A gas-driven cap lifts the cold head's displacers, but only after 3 mm of free travel. You are designing the link between them. The datum is the top of the displacers' aluminium lid, which is tapped M12 x 1, 18 mm deep and open below.

The cap's floor rests on the lid. It is 5 mm thick with a 16.5 mm hole, and the cap's bore above it is 30.2 mm. A urethane bumper, 27 mm outside and 17.5 mm inside, hangs 37 mm above the lid when the displacers are down. It must stop them after 25 mm.

All helium for the displacers flows through this link, from two 4 mm valve ports. The cap pulls with at most 1.76 kN (1.4 MPa x 1,257 mm²), 69 million times between services. At service, the displacers are drawn out upward by this part, with only its top in reach. One per pump, 400 a year.

The link is a shoulder screw with a hole through it, turned from 304L to stand the repeated pull.

The 16 mm shank is 8 mm long: 5 mm for the cap's floor and 3 mm of slack. A head 4 mm thick brings the top to 12 mm, which leaves the 25 mm of stroke below the bumper. The head is 27 mm across, matching the bumper and clear of the cap's 30.2 mm bore.

A 6 mm hexagon runs right through, serving as key socket and gas passage. Its 31 mm² exceeds the 25 mm² of the two valve ports, so it is not the narrowest point.

The weakest section in tension is the thread's relief, 10.5 mm across: 1,760 / (86.6 − 31.2) = 32 MPa. The fine M12 x 1 thread helps here, as it leaves 1.8 mm of wall at the hexagon's corners.

The head is stressed more, in bending. At worst the cap's floor bears on its rim, 5.5 mm out from the shank: 1,760 x 5.5 / (π x 16) = 193 N mm per mm of root, and 6 x 193 / 4² = 72 MPa. Each pull thus swings the root by ±36 MPa. Even tripled at the sharp corner, that is ±108 MPa, against a fatigue limit of about 200 MPa for 304L.

The mouth is tapped M8, 7 mm deep, for a puller that draws the displacers.

CAD program (build123d, mm):

```python
"""Post. A shoulder screw; its key socket runs right through and carries the gas. Its mouth is tapped for a puller."""

from build123d import *

EDGE = 0.5
M8 = (8, 1.25)
M12 = (12, 1)
SLACK = 3
POST_D, POST_HEAD_D, POST_HEAD_T, POST_THREAD_L, POST_KEY, PULLER_DEPTH = 16, 27, 4, 18, 6, 7
CAP_FLOOR = 5
POST_SHANK = CAP_FLOOR + SLACK
UP = (Align.CENTER, Align.CENTER, Align.MIN)


def rod(d, z0, z1, mode=Mode.ADD):
    with Locations((0, 0, z0)):
        Cylinder(d / 2, z1 - z0, align=UP, mode=mode)


def bore(d, z0, z1):
    rod(d, z0, z1, Mode.SUBTRACT)


def core(thread):
    """The tap drill."""
    return round(thread[0] - thread[1], 1)


def blind_thread(thread, depth):
    bore(thread[0], -depth, 0)
    bore(core(thread), -depth - 2 * thread[1], 0)


def relief(thread):
    """Diameter and width of the groove that ends an outside thread."""
    return thread[0] - 1.5 * thread[1], 2 * thread[1]


def bevel(part, size, *rims):
    """Chamfers the round edges at (diameter, z) on the axis."""
    circles = part.edges().filter_by(GeomType.CIRCLE)
    chamfer([e for e in circles for d, z in rims if abs(2 * e.radius - d) + (e.arc_center - (0, 0, z)).length < 1e-3], size)


top = POST_SHANK + POST_HEAD_T
neck, width = relief(M12)
with BuildPart() as p:
    rod(M12[0], -POST_THREAD_L, -width)
    rod(neck, -width, 0)
    rod(POST_D, 0, POST_SHANK)
    rod(POST_HEAD_D, POST_SHANK, top)
    bevel(p, EDGE, (M12[0], -POST_THREAD_L), (POST_HEAD_D, top))
    with Locations((0, 0, top)):
        blind_thread(M8, PULLER_DEPTH)
    with BuildSketch():
        RegularPolygon(POST_KEY / 2, 6, major_radius=False)
    extrude(amount=POST_THREAD_L + top, both=True, mode=Mode.SUBTRACT)

result = p.part
```
